Fitters need a flat, replaceable rest for a gauge foot on the side of a robot's wrist: one on the wrist body and one on the swinging housing ahead of it. Each sits on a flat face with two M6 threads 62 mm apart, which take at least 8 mm of screw. Between the screws at least 40 mm must stay clear. Screw heads may stand up to 2 mm proud. Near the ends of its swing, the forward one passes through a pocket whose floor is 19 mm above its mounting face. The only load is a hand-held gauge. Oil mist and wash water reach it. We need 800 a year, identical for both places.

A hand-held gauge loads it hardly at all, so a plain bar of aluminium 6061-T6 does, milled from flat stock in two set-ups and painted. It measures 84 × 20 × 12.7 mm, with corners rounded to 3 mm. In the pocket that leaves 19 − 12.7 = 6.3 mm of air over the bar, and 5 mm over the screw heads.

The two 6.6 mm holes are 62 mm apart and counterbored 11 mm wide and 4.7 mm deep. That leaves 8 mm under each head, so a standard M6 × 16 screw uses exactly the 8 mm of thread that both places offer. The 6 mm heads stand 1.3 mm proud, within the 2 mm allowed. Between the counterbores 51 mm of flat remains for the gauge.

The part in FreeCAD (millimetres):

```python
"""Gauge strap."""

import FreeCAD as App
import Part
from FreeCAD import Vector

CLEAR = {3: 3.4, 5: 5.5, 6: 6.6, 8: 9, 10: 11, 12: 13.5, 16: 17.5, 20: 22, 24: 26}

STRAP_SIZE, STRAP_SCREWS = (84, 20, 12.7), [(-31, 0), (31, 0)]

length, width, thickness = STRAP_SIZE
strap = Part.makeBox(length, width, thickness, Vector(-length / 2, -width / 2, 0))
corners = [e for e in strap.Edges if abs(e.BoundBox.ZLength - thickness) < 0.01]
strap = strap.makeFillet(3, corners)

for x, y in STRAP_SCREWS:
    head = Part.makeCylinder(11 / 2, 4.7 + 0.5, Vector(x, y, thickness - 4.7))
    hole = Part.makeCylinder(CLEAR[6] / 2, thickness + 1, Vector(x, y, -0.5))
    strap = strap.cut(head).cut(hole)

result = strap.removeSplitter()
Part.show(result)
```
